In a robot's shoulder a servo motor drives a strain wave reducer through the wall of the upper arm. This part holds the motor on that wall and centres its shaft, which carries the reducer's input at up to 5,330 rpm.

Datum: the wall's inner face, on the joint axis.

- The wall is 10 mm thick, with a centre hole of 78 mm H7 and a machined seat of 116 mm diameter.
- Behind it is the reducer's output, with sixteen M5 threads on a 100 mm circle. The same screws must clamp this part, the wall and the output.
- Motor: mounting face 12 mm from the datum, pilot 70 mm × 3 mm, four M5 screws on a 90 mm circle, frame 80 mm square. Peak torque 7.2 N m, mass 2.9 kg.
- The reducer runs in oil, which must not reach the arm. 300 a year.

Everything depends on the motor shaft running true to the reducer. The part is therefore turned from 6061 bar, with the spigot and the motor's 70 mm pilot bore cut in one chucking.

The flange is 114 mm across and 12 mm thick, as the motor's position asks. A 6 mm long spigot of 77.97 mm enters the wall's hole.

The motor covers part of the screw circle, so the sixteen heads must lie below the face. Counterbores 7 mm deep sink the 5 mm heads and leave 5 mm under them. The four tapped motor holes sit midway between neighbouring screws, with about 3 mm of metal to the counterbores.

Two O-rings seal the part against the oil. One lies in a groove 2.1 mm wide and 1.15 mm deep round the spigot, the other in a step at the mouth of the pilot bore, under the motor's flange.

CAD program (CadQuery, mm):

```python
"""J2 motor adapter."""

import cadquery as cq

LEAD = 0.5  # lead-in chamfer of pilots and seats, and the chamfer on the rims of round faces
PLAY = 0.03  # comes off each spigot
CLEARANCE = 5.5
COUNTERBORE = 9.5
CORD_GROOVE = (2.1, 1.15)

# gear
OUT_D, OUT_PCD, OUT_N = 110, 100, 16
HOLE = 78

# motor
PILOT, PCD, M = 70, 90, 5

ADAPTER = 12  # thickness of the motor adapter
ADAPTER_FLOOR = 5
ADAPTER_SPIGOT = 6
ADAPTER_LAND = 2

wide, deep = CORD_GROOVE
pilot = PILOT / 2
spigot = (HOLE - PLAY) / 2
rim = OUT_D / 2 + 2
top = ADAPTER

profile = [
    # The mouth of the motor's pilot bore, with the step for the O-ring under its flange
    (pilot, top - deep - LEAD),
    (pilot + LEAD, top - deep),
    (pilot + wide, top - deep),
    (pilot + wide, top),
    # flange
    (rim - LEAD, top),
    (rim, top - LEAD),
    (rim, LEAD),
    (rim - LEAD, 0),
    (spigot, 0),
    # An O-ring's groove in the spigot
    (spigot, -ADAPTER_LAND + 0.3),
    (spigot - 0.3, -ADAPTER_LAND),
    (spigot - deep, -ADAPTER_LAND),
    (spigot - deep, -ADAPTER_LAND - wide),
    (spigot, -ADAPTER_LAND - wide),
    # end of the spigot
    (spigot, -ADAPTER_SPIGOT + LEAD),
    (spigot - LEAD, -ADAPTER_SPIGOT),
    (pilot + LEAD, -ADAPTER_SPIGOT),
    (pilot, -ADAPTER_SPIGOT + LEAD),
]

piece = cq.Workplane("XZ").polyline(profile).close().revolve(360, (0, 0, 0), (0, 1, 0))

# output screws, evenly spaced, half a pitch off the X axis
piece = (
    piece.faces(">Z")
    .workplane(origin=(0, 0, 0))
    .polarArray(OUT_PCD / 2, 180 / OUT_N, 360, OUT_N)
    .cboreHole(CLEARANCE, COUNTERBORE, ADAPTER - ADAPTER_FLOOR)
)

# motor screws
piece = (
    piece.faces(">Z")
    .workplane(origin=(0, 0, 0))
    .polarArray(PCD / 2, 45, 360, 4)
    .hole(M)
)

result = piece
```
